Front end of a servo motor: it bolts to the machine and locates the shaft. Datum: mounting face, z rearward.

- Machine: face 130 mm square, pilot 110 h7 standing 3 forward, four 9 mm holes on a 145 circle at 45°. M8 cap screws (13 mm heads) enter from behind.
- Front bearing: 68 mm outside, z = 7 to 25; 1990 N radial, 490 N rearward. Pilot true to it within 0.04.
- Seal carrier: 88 mm disc, back at z = 4.17, four M4 screws on a 78 circle at 45°, reaching z = 11.2; O-ring 68 × 1.5 beneath. Through a 0.2 mm shim it clamps the bearing's outer ring with 4 kN, 1 kN a screw, before its back seats.
- Frame: joint at z = 17.5, spigot 124 mm, 5.5 long, with O-ring; M5 threads on radius 68 at 30° and every 90°.
- Rotor starts at z = 28. Coil ends fill radius 41 to 50 behind z = 18, and 50 to 58 behind z = 17.
- Oil splash, sealed joints.
- 50,000 a year.

Two precise bores, a pilot and many holes in a hollow shape, 50,000 times a year, point to a die casting in A380 that is then turned and drilled. Pilot and bearing bore are cut in one set-up, which keeps them true to each other.

The plate is 12 mm thick. Behind it the corners are scooped to a 12 mm radius, which leaves 0.2 mm beside an M8 head. The bearing sits in a hub that ends at z = 27. Its 2 mm shoulder takes the 490 N and the seal carrier's 4 kN, which shear it at 4490/(π × 68 × 2) = 10.5 MPa. Past the bearing's rounded corner they press about 2.3 mm in from the bore, and bend it at 6 × 4490 × 2.3/(π × 68 × 2²) = 73 MPa, under half of A380's yield of about 160 MPa.

The M5 heads must not touch the machine. With their washers they are 6.6 mm high, so their pockets are 7 deep. The seal carrier gets an 89 mm seat, with a step at the bearing's bore for the O-ring. The rear recess is 124.02 mm and 5.8 deep, with a ramp that leads the frame's O-ring in. Eight ribs stiffen the 4 mm wall round the hub, and stop at z = 11, ahead of the coils.

The part in CadQuery (millimetres):

```python
"""Front flange. The retainer is the seal carrier."""

from math import cos, radians, sin, tan
import cadquery as cq

SQUARE = 130
LOBE, SCOOP_R, EDGE_R = 43, 12, 2  # the corners are scooped out for M8 cap screws on DIN 7980 washers
TIE_R, TIE_ANGLE = 68, 30  # M5 screws into both ends of the frame, one at each corner
STOCK = 0.6  # on cast faces that are machined
SPIGOT_D, SPIGOT_L, SPIGOT_PLAY = 124, 5.5, 0.02  # the frame's two spigots, j6 in H7
GLAND = 1.15
RAMP_W = 0.4
RAMP_L = 0.9
RECESS_L = SPIGOT_L + 0.3
ROOM_D = 120.5  # inside the flange, round the coil ends
EDGE_BREAK = 0.3  # round the turned faces that a hand meets
RIB_W, ROOT_R = 3, 0.6
CORE_WALL, CORNER_POCKET = 2.4, 27  # round the pockets that core out the corners which have no screw
PIN_R, PIN_OFF, PIN_D = 65.8, 6, 4  # cored holes, so many degrees beside each screw
TAP_PITCH = {2.5: 0.45, 3: 0.5, 4: 0.7, 5: 0.8}
CLEARANCE = {2.5: 2.9, 3: 3.4, 4: 4.5, 5: 5.5}
CORNER_D, CORNER_R, PLATE_T = 165, 8, 12
PILOT_D, PILOT_L, PILOT_CHAMFER = 109.98, 3, 0.7
MOUNT_PCD, MOUNT_D = 145, 9
FLANGE_DRAFT = 1.2
TIE_POCKET_W, TIE_POCKET_L, TIE_POCKET_DRAFT = 13, 7, 4
RETAINER_SEAT_D, RETAINER_SEAT_AT = 89, 4.2
CLAMP_GAP = 0.03  # left by the shim under the retainer: it closes at 1 kN a screw, and the seat takes the rest
RETAINER_GLAND = GLAND - CLAMP_GAP
EAR_PIN_R, EAR_PIN_ANGLE = 75.5, 7.6  # two cored holes in the back of each ear, clear of the bolt's head
FLANGE_PIN_OFF = 7.4  # the cored hole between a screw and its ear stands clear of the screw's pocket
FRONT_HUB_D, FRONT_HUB_END, FRONT_LIP_D = 77, 27, 61
FRONT_LAND_D, FRONT_LAND_L = 75, 8.5  # turned on the hub with the recess; the front is cut on it
FLANGE_WALL, FLANGE_RIB_END, FLANGE_BOSS_D, FLANGE_BOSS_END = 4, 11, 9.4, 17.5
FRAME_AT = 17.5
FRAME_HALF = 64.9
RETAINER_PCD = 78
RETAINER_THREAD = 8.5
FRONT_BEARING, FRONT_BEARING_AT = (28, 68, 18), 7  # 63/28, C = 26.7 kN
FRONT_BEARING_END = FRONT_BEARING_AT + FRONT_BEARING[2]


def slope(length, degrees):
    return length * tan(radians(degrees))


def polar(r, degrees):
    return r * cos(radians(degrees)), r * sin(radians(degrees))


def ring_of(r, count, first=0):
    return [polar(r, first + k * 360 / count) for k in range(count)]


TIE_HOLES = ring_of(TIE_R, 4, TIE_ANGLE)
SIDE_PIN_HOLES = ring_of(PIN_R, 4, TIE_ANGLE - PIN_OFF)
MOUNT_HOLES, RETAINER_HOLES = ring_of(MOUNT_PCD / 2, 4, 45), ring_of(RETAINER_PCD / 2, 4, 45)


def level(z):
    return cq.Workplane("XY", origin=(0, 0, z))


def turned(points, rounded=(), radius=1.5):
    """A body turned about the axis from (r, z) points, with the corners of the given numbers rounded."""
    corners = [cq.Vector(r, 0, z) for r, z in points]
    section = cq.Wire.makePolygon(corners, close=True)
    if rounded:
        vertices = section.Vertices()
        section = section.fillet2D(
            radius, [min(vertices, key=lambda v: (v.Center() - corners[k]).Length) for k in rounded])
    return cq.Workplane("XZ").add(section).toPending().revolve(360, (0, 0, 0), (0, 1, 0))


def cones(points, z, bottom_r, top_r, height):
    """Upright cones standing at z on the given points."""
    cone = cq.Solid.makeCone(bottom_r, top_r, height)
    return level(z).pushPoints(points).eachpoint(lambda loc: cone.moved(loc), True)


def in_each_quarter(part):
    quarters = cq.Workplane("XY")
    for quarter in range(4):
        quarters.add(part.rotate((0, 0, 0), (0, 0, 1), 90 * quarter))
    return quarters


def drilled_depth(d, thread):
    return thread + 2 * TAP_PITCH[d]


def tapped_hole(d, thread, point=31):
    """A blind thread going down from z = 0, with the tap drill's run-out and point."""
    core, depth = (d - TAP_PITCH[d]) / 2, drilled_depth(d, thread)
    return turned([(0, 0), (d / 2, 0), (d / 2, -thread), (core, -thread), (core, -depth), (0, -depth - slope(core, point))])


def body_outline(half, lobe):
    """The housing's section: a square with scooped corners."""
    return (
        cq.Sketch()
        .rect(2 * half, 2 * lobe)
        .rect(2 * lobe, 2 * half)
        .clean()
        .vertices("<X or >X or <Y or >Y")
        .fillet(EDGE_R)
        .reset()
        .vertices(cq.selectors.BoxSelector((-lobe - 1, -lobe - 1, -1), (lobe + 1, lobe + 1, 1)))
        .fillet(SCOOP_R)
        .reset()
    )


def corner_pocket(start, corner=1.3):
    """A pocket between the spigot and the outline, in a corner without a screw, from the distance start off the side's middle outward"""
    side, end = FRAME_HALF - 0.5 - CORE_WALL, CORE_WALL - LOBE + 0.5
    return (
        cq.Sketch()
        .polygon([(LOBE, end), (side, end), (side, -start), (LOBE, -start), (LOBE, end)])
        .circle(SPIGOT_D / 2 + CORE_WALL - 0.4, mode="s")
        .vertices()
        .fillet(corner)
        .reset()
    )


FLANGE_FACE = [(PILOT_D / 2 - PILOT_CHAMFER, -PILOT_L), (PILOT_D / 2, PILOT_CHAMFER - PILOT_L), (PILOT_D / 2, 0), (CORNER_D / 2 + 1, 0)]
FLANGE_BORE = [
    (RETAINER_SEAT_D / 2 + 0.3, -PILOT_L), (RETAINER_SEAT_D / 2, 0.3 - PILOT_L), (RETAINER_SEAT_D / 2, RETAINER_SEAT_AT),
    (FRONT_BEARING[1] / 2 + 2, RETAINER_SEAT_AT), (FRONT_BEARING[1] / 2 + 2, RETAINER_SEAT_AT + RETAINER_GLAND),
    (FRONT_BEARING[1] / 2 + 0.3, RETAINER_SEAT_AT + RETAINER_GLAND), (FRONT_BEARING[1] / 2, RETAINER_SEAT_AT + RETAINER_GLAND + 0.3),
    (FRONT_BEARING[1] / 2, FRONT_BEARING_END), (FRONT_LIP_D / 2 - 1, FRONT_BEARING_END)]
FLANGE_LAND = [(FRONT_LAND_D / 2, FRONT_HUB_END), (FRONT_LAND_D / 2, FRONT_HUB_END - FRONT_LAND_L), (FRONT_HUB_D / 2 + 1, FRONT_HUB_END - FRONT_LAND_L)]


def recess(z, way):
    """The seat for one of the frame's spigots and its O-ring, from the joint face at z inward."""
    r = (SPIGOT_D + SPIGOT_PLAY) / 2
    return [(r + RAMP_W, z), (r, z + way * RAMP_L), (r, z + way * RECESS_L), (ROOM_D / 2 - 1.5, z + way * RECESS_L)]


def flange_envelope():
    plate = cq.Sketch().rect(SQUARE, SQUARE).circle(CORNER_D / 2, mode="i").vertices().fillet(CORNER_R).reset()
    return level(-STOCK).placeSketch(plate).extrude(FRAME_AT + 2 * STOCK, taper=FLANGE_DRAFT)


def flange_front_cores():
    """The retainer's seat, the bearing's bore, the screw pockets and the mounting holes, as cast. A pocket's core runs on past the plate's edge, and shuts on its drafted flanks."""
    seat, bore, lip = RETAINER_SEAT_D / 2 - STOCK, FRONT_BEARING[1] / 2 - STOCK / 2, FRONT_LIP_D / 2
    floor, bottom = RETAINER_SEAT_AT - STOCK, FRONT_BEARING_END - STOCK
    x, y = TIE_HOLES[0]
    pocket = (
        level(-STOCK)
        .center(x + TIE_POCKET_W / 2, y)
        .slot2D(2 * TIE_POCKET_W, TIE_POCKET_W)
        .extrude(TIE_POCKET_L + STOCK, taper=TIE_POCKET_DRAFT)
        .faces(">Z")
        .edges()
        .fillet(0.8)
    )
    return (
        turned([(0, -PILOT_L - STOCK), (seat + 0.3, -PILOT_L - STOCK), (seat - 0.2, floor), (bore, floor), (bore - 0.75, bottom),
                (lip + 0.3, bottom), (lip, FRONT_HUB_END), (0, FRONT_HUB_END)], rounded=(2, 4), radius=0.8)
        .union(in_each_quarter(pocket))
        .union(cones(MOUNT_HOLES, -STOCK, MOUNT_D / 2 - 0.26, MOUNT_D / 2 - 0.66, PLATE_T + STOCK))
    )


def flange_casting():
    back, web, step = FRAME_AT + STOCK, RETAINER_SEAT_AT + FLANGE_WALL, RETAINER_SEAT_D / 2 + FLANGE_WALL
    hub, pilot = FRONT_HUB_D / 2, PILOT_D / 2 + STOCK
    # Plate, and behind it a neck with the housing's outline
    neck = level(PLATE_T).placeSketch(body_outline(SQUARE / 2 + 0.1, LOBE)).extrude(back - PLATE_T, taper=2)
    plain = (
        neck
        .union(level(-STOCK).box(CORNER_D, CORNER_D, PLATE_T + STOCK, centered=(True, True, False)))
        .intersect(flange_envelope())
        .union(turned([(0, -PILOT_L - STOCK), (pilot - 0.1, -PILOT_L - STOCK), (pilot + 0.1, -STOCK), (pilot + 2, -STOCK), (0, 0)],
                      rounded=(2,), radius=0.8))
    )
    # Room for the coil ends, bearing hub, ribs and screw bosses
    plain = plain.cut(
        turned([(hub - 0.4, back), (hub, web), (step, web), (step + 0.4, FLANGE_WALL), (ROOM_D / 2 - 0.4, FLANGE_WALL), (ROOM_D / 2, back)],
               rounded=(1, 2, 3, 4), radius=1)
    ).union(turned([(0, back), (hub - 0.4, back), (hub - 0.7, FRONT_HUB_END), (0, FRONT_HUB_END)]))
    ribs = (
        level(FLANGE_WALL - 1)
        .polarArray((hub + ROOM_D / 2) / 2, 0, 360, 8)
        .rect(ROOM_D / 2 - hub + 3, RIB_W + 1)
        .extrude(FLANGE_RIB_END - FLANGE_WALL + 1, taper=4)
    )
    bosses = (
        level(web - 1)
        .polarArray((RETAINER_PCD - FLANGE_BOSS_D / 2) / 2, 45, 360, 4)
        .slot2D(FLANGE_BOSS_D * 1.5, FLANGE_BOSS_D)
        .extrude(FLANGE_BOSS_END - web + 1, taper=3.5)
    )
    # The roots are the edges that none of the joined bodies had before
    own_edges = cq.Compound.makeCompound([edge for body in (plain, ribs, bosses) for edge in body.edges().vals()])
    casting = (
        plain.union(ribs).union(bosses)
        .edges()
        .filter(lambda e: own_edges.distance(cq.Vertex.makeVertex(*e.positionAt(0.4).toTuple())) > 0.001)
        .fillet(ROOT_R)
        .cut(flange_front_cores())
    )
    # Cored holes
    pocket = (
        level(back)
        .placeSketch(corner_pocket(CORNER_POCKET))
        .extrude(FLANGE_WALL - back, taper=2.6)
        .faces("<Z")
        .edges()
        .fillet(ROOT_R - 0.1)
    )
    ear_pin_holes = [p for side in (-1, 1) for p in ring_of(EAR_PIN_R, 4, 45 + side * EAR_PIN_ANGLE)]
    return (
        casting
        .cut(in_each_quarter(pocket))
        .cut(cones(ring_of(PIN_R, 4, TIE_ANGLE + FLANGE_PIN_OFF), FLANGE_WALL + 0.5, PIN_D / 2 - 0.45, PIN_D / 2, back - FLANGE_WALL - 0.5))
        .cut(cones(SIDE_PIN_HOLES, TIE_POCKET_L + 2, PIN_D / 2 - 0.45, PIN_D / 2, back - TIE_POCKET_L - 2))
        .cut(cones(ear_pin_holes, FLANGE_WALL + 1, PIN_D / 2 - 0.4, PIN_D / 2, PLATE_T - FLANGE_WALL - 1))
        .cut(cones(TIE_HOLES, TIE_POCKET_L, CLEARANCE[5] / 2 - 0.8, CLEARANCE[5] / 2 - 0.2, back - TIE_POCKET_L))
    )


far, out = CORNER_D / 2 + 1, -PILOT_L - 1
flange = (
    flange_casting()
    .cut(turned([*FLANGE_FACE[::-1], *FLANGE_BORE, (0, FRONT_BEARING_END), (0, out), (far, out)]))
    .cut(turned([(far, FRAME_AT), *recess(FRAME_AT, -1), (ROOM_D / 2 - 1.5, FRAME_AT + 1), (far, FRAME_AT + 1)]))
    .cut(turned([*FLANGE_LAND, (FRONT_HUB_D / 2 + 1, FRONT_HUB_END)]))
)
front = flange.faces("|Z").filter(lambda f: abs(f.Center().z) < 0.01).val()
flange = flange.newObject(front.outerWire().Edges()).chamfer(EDGE_BREAK)
flange = (
    flange
    .copyWorkplane(cq.Workplane("YX"))
    .pushPoints(MOUNT_HOLES)
    .cskHole(MOUNT_D, MOUNT_D + 2 * EDGE_BREAK, 90)
    .copyWorkplane(level(FRAME_AT))
    .pushPoints(TIE_HOLES)
    .hole(CLEARANCE[5])
)
retainer_hole = tapped_hole(4, RETAINER_THREAD).rotate((0, 0, 0), (1, 0, 0), 180)
for x, y in RETAINER_HOLES:
    flange = flange.cut(retainer_hole.translate((x, y, RETAINER_SEAT_AT)))

result = flange
```
